This part carries an upright turbomolecular pump. Sizes in mm; z counts up from its underside.

- Four legs with M12 studs 18 long, on a square of 164.
- Casing: bore 200, foot 270 across at z 146, eight M6 screws on 246. The stator stack, 182 to 192 across, stands at z 160.
- Drag sleeve: 164 across, z 80 to 152. Gas leaves it downward.
- Motor column: 108 across, foot at z 33. Bearing carrier from below: spigot 81, flange 104 x 5, four M5 on 92, which pass through the base into the column's foot.
- Oil sump: 150 across, z 0, six M6 on 132.
- Outlet stub at the back, z 54: flange 78, four M5 on 66. Purge stub in front, z 44: M12.
- Water, 2 L/min, by two M10 x 1 fittings in front, 96 apart, z 20; removes about 300 W.
- Earth bonding strap: one M4 screw from below, 115 to the left of the axis and 40 behind it.
- Vacuum inside. A rotor crash twists with 2.8 kN m.
- 30 a year.

Nearly every interface is round and on one axis, so the base is turned from a billet of 6061-T6 and then drilled and milled. At 30 a year a casting's tooling would not pay, and solid bar has no pores to leak. Aluminium also carries the heat to the water.

Under its mouth the bore steps down: 164 mm for the pressed-in drag sleeve, a well of 158 mm below it, then 108 mm for the motor column. The well is 44 mm high, so the gas can gather round the column and leave by a 35 mm outlet bore.

Cooling needs no inserted pipe. Two 9 mm bores run in from the front and an 8 mm cross bore joins them; its open end is plugged. They pass 3 mm from the bearing carrier's bore. 300 W warm 2 L/min by about 2 °C.

In a crash each leg takes 2,800 / (4 x 0.116) = 6.0 kN. The M12 threads are 21 mm deep; whether they also bear the legs' bending is to be tested.

Seven grooves run round the outside.

CAD program (build123d, mm):

```python
"""Turbo base. Ribbed base with the drag stage's well, the seat of the motor's column and a drilled water loop."""

import math
from collections import namedtuple
from build123d import *

RIGHT, LEFT, BACK, FRONT, UP, DOWN = (1, 0, 0), (-1, 0, 0), (0, 1, 0), (0, -1, 0), (0, 0, 1), (0, 0, -1)
Kf = namedtuple("Kf", "name outside recess tube bore ring")
KF40 = Kf("KF40", 55, 41.2, 41, 37, 42)
EDGE_BREAK = 0.5  # chamfer on turned edges that a hand meets
SQUEEZED, GROOVE_W = 0.75, 1.3  # an O-ring groove's depth and width, in cords
LEG_SQUARE = 164
LEG_SCREW = 12
LEG_STUD = 18
PUMP_EARTH_AT = (-115, 40)
BASE_D, BASE_H = 270, 146
RIB_Z, RIB_PITCH, RIBS, RIB_GAP, RIB_DEEP = 30, 17, 7, 5, 5
CASING_BORE = 200
CASING_PCD = 246
CASING_RING = (216, 3.5)
ROTOR_R = 90
BLADE_GAP = 1
STACK_Z = 160
DRUM_R = 70
DRAG_R = 82
DRAG_Z = (80, 152)
PLENUM_Z = 36
COLUMN_R = 54
COLUMN_Z = 33
CARRIER_D = 104
CARRIER_T = 5
CARRIER_SPIGOT = 81
CARRIER_PCD = 92
SUMP_PCD = 132
WATER_X, WATER_Z, WATER_FACE, WATER_CROSS, WATER_D, PLUG_X = 48, 20, -121, 68, 9, 108
PURGE_Z = 44
PURGE_FACE = -128
PURGE_STUD = 13
PURGE_BORE = 6
OUTLET_Z = 54
OUTLET_FACE = 123
OUTLET_FLANGE = 78
OUTLET_PCD = 66
WATER_SPOT, PORT_SPOT, OUTLET_SPOT = 18, 25, OUTLET_FLANGE + 2  # spot faces
Valve = namedtuple("Valve", "kf reach body chamber throat seat top square screws bore cap_h seat_ring bonnet_ring piston_ring bellows spring wire coils free well screw cage_screw")
LARGE = Valve(KF40, 65, 56, 50, 35, -22, 33, 57.15, 47, 50, 25, (36, 2), (47, 2), (45, 2.5), (32, 18), 42, 4, 4, 75, 0, 70, 55)  # a KF40 valve; only its throat, 35, is used here, as the outlet's bore
CLEAR = {3: 3.4, 4: 4.5, 5: 5.5, 6: 6.6, 8: 9, 10: 11, 12: 13.5}
PITCH = {3: 0.5, 4: 0.7, 5: 0.8, 6: 1, 8: 1.25, 10: 1.5, 12: 1.75, 16: 2}
FINE = 1  # the pitch of the M10 water ports, the plugged one too
DRILL_POINT = 140
CUT = Mode.SUBTRACT
STANDING = (Align.CENTER, Align.CENTER, Align.MIN)


def aim(at, z=UP, x=None):
    """A place whose z (and x) point as given."""
    return Plane(at, x_dir=x or (BACK if abs(z[0]) > 0.01 else RIGHT), z_dir=z).location


def about(size, middle=0):
    return middle - size / 2, middle + size / 2


def circle(d, count, start=None):
    """Points on a bolt circle, straddling the axes unless start says otherwise."""
    turns = [math.radians((180 / count if start is None else start) + 360 * k / count) for k in range(count)]
    return [(d / 2 * math.cos(a), d / 2 * math.sin(a)) for a in turns]


def corners(long, wide=None, at=(0, 0)):
    return [(x, y) for x in about(long, at[0]) for y in about(wide or long, at[1])]


def outline(points, plane=Plane.XZ):
    """A closed sketch through the points; a third number rounds that corner."""
    with BuildSketch(plane) as sketch:
        with BuildLine():
            Polyline(*[p[:2] for p in points], close=True)
        make_face()
        for u, v, radius in [p for p in points if len(p) == 3]:
            fillet(sketch.vertices().sort_by_distance((u, v, 0))[0], radius)
    return sketch.sketch


def turn(points, mode=Mode.ADD, arc=360):
    """Revolves a profile of (radius, z) about z."""
    revolve(outline(points), Axis.Z, arc, mode=mode)


def ring(outside, inside, z0, z1, mode=Mode.ADD):
    turn([(inside / 2, z0), (outside / 2, z0), (outside / 2, z1), (inside / 2, z1)], mode)


def rods(d, starts, way, length, mode=Mode.ADD):
    with Locations(*[aim(start, way) for start in starts]):
        Cylinder(d / 2, length, align=STANDING, mode=mode)


def drill(d, starts, way, depth):
    rods(d, starts, way, depth, CUT)


def holes(d, points, z0, z1):
    """Holes along z."""
    drill(d, [(x, y, z0) for x, y in points], UP, z1 - z0)


def point_length(d, point=DRILL_POINT):
    return d / 2 / math.tan(math.radians(point / 2))


def blind_holes(d, starts, way, depth, point=DRILL_POINT):
    """Holes that end in the drill's point."""
    bit = revolve(outline([(0, 0), (d / 2, 0), (d / 2, depth), (0, depth + point_length(d, point))]), Axis.Z, mode=Mode.PRIVATE)
    with Locations(*[aim(start, way) for start in starts]):
        add(bit, mode=CUT)


def tap_drill(size, pitch=None):
    return round(size - (pitch or PITCH[size]), 1)


def tap(size, starts, way, depth, pitch=None, point=DRILL_POINT):
    """Blind threads, drilled two pitches deeper."""
    drill(size, starts, way, depth)
    blind_holes(tap_drill(size, pitch), starts, way, depth + 2 * (pitch or PITCH[size]), point)


def at_height(z, points):
    return [(x, y, z) for x, y in points]


def face_groove(o_ring, z, into):
    """The groove of an O-ring in the face at z; into is 1 if the metal lies above."""
    bore, cord = o_ring
    ring(bore + 2 * GROOVE_W * cord, bore, z, z + into * SQUEEZED * cord, CUT)


def water_mouths():
    return [(x, WATER_FACE, WATER_Z) for x in about(2 * WATER_X)]


def water_ways():
    """The drillings of the cooling loop: across, mouths, way, depth."""
    return [(WATER_D, water_mouths(), BACK, WATER_CROSS - WATER_FACE + 6), (WATER_D - 1, [(PLUG_X, WATER_CROSS, WATER_Z)], LEFT, PLUG_X + WATER_X)]


rim, spigot, ledge = BASE_D / 2, CASING_BORE / 2 - 0.05, ROTOR_R + BLADE_GAP
outside = [(rim - 1.5, 0), (rim, 1.5), (rim, BASE_H - 1), (rim - 1, BASE_H), (spigot, BASE_H), (spigot, STACK_Z - 1), (spigot - 0.5, STACK_Z)]
well = [(ledge, STACK_Z), (ledge, DRAG_Z[1]), (DRAG_R + 0.5, DRAG_Z[1]), (DRAG_R, DRAG_Z[1] - 1.5), (DRAG_R, DRAG_Z[0]), (DRAG_R - 3, DRAG_Z[0]),
        (DRAG_R - 3, PLENUM_Z), (COLUMN_R, PLENUM_Z), (COLUMN_R, COLUMN_Z)]
floor = [(CARRIER_SPIGOT / 2, COLUMN_Z), (CARRIER_SPIGOT / 2, CARRIER_T + 0.5), (CARRIER_SPIGOT / 2 + 0.5, CARRIER_T), (CARRIER_D / 2 + 0.5, CARRIER_T),
         (CARRIER_D / 2 + 0.5, 0)]
groove = [(rim, -EDGE_BREAK), (rim - EDGE_BREAK, 0), (rim - RIB_DEEP, 0), (rim - RIB_DEEP, RIB_GAP), (rim - EDGE_BREAK, RIB_GAP), (rim, RIB_GAP + EDGE_BREAK)]
with BuildPart() as base:
    turn(outside + well + floor)
    for k in range(RIBS):
        turn([(r, RIB_Z + k * RIB_PITCH + z) for r, z in groove], CUT)
    face_groove(CASING_RING, BASE_H, -1)
    tap(6, at_height(BASE_H, circle(CASING_PCD, 8)), DOWN, 17)
    tap(LEG_SCREW, at_height(0, corners(LEG_SQUARE)), UP, LEG_STUD + 3)
    tap(4, at_height(0, [PUMP_EARTH_AT]), UP, 9)
    tap(6, at_height(0, circle(SUMP_PCD, 6, 0)), UP, 12)
    holes(CLEAR[5], circle(CARRIER_PCD, 4), CARRIER_T, COLUMN_Z)
    for d, mouths, way, depth in water_ways():
        drill(WATER_SPOT, mouths, [-v for v in way], 20)
        tap(10, mouths, way, 10, FINE)
        drill(d, mouths, way, depth)
    # Purge port and outlet, both into the well under the drag stage
    purge, outlet = [(0, PURGE_FACE, PURGE_Z)], [(0, OUTLET_FACE, OUTLET_Z)]
    drill(PORT_SPOT, purge, FRONT, 10)
    tap(12, purge, BACK, PURGE_STUD + 3)
    drill(PURGE_BORE, purge, BACK, -PURGE_FACE - DRUM_R)
    drill(OUTLET_SPOT, outlet, BACK, 15)
    drill(LARGE.throat, outlet, FRONT, OUTLET_FACE - DRUM_R)
    tap(5, [(x, OUTLET_FACE, OUTLET_Z + z) for x, z in circle(OUTLET_PCD, 4)], FRONT, 11)

result = base.part
```
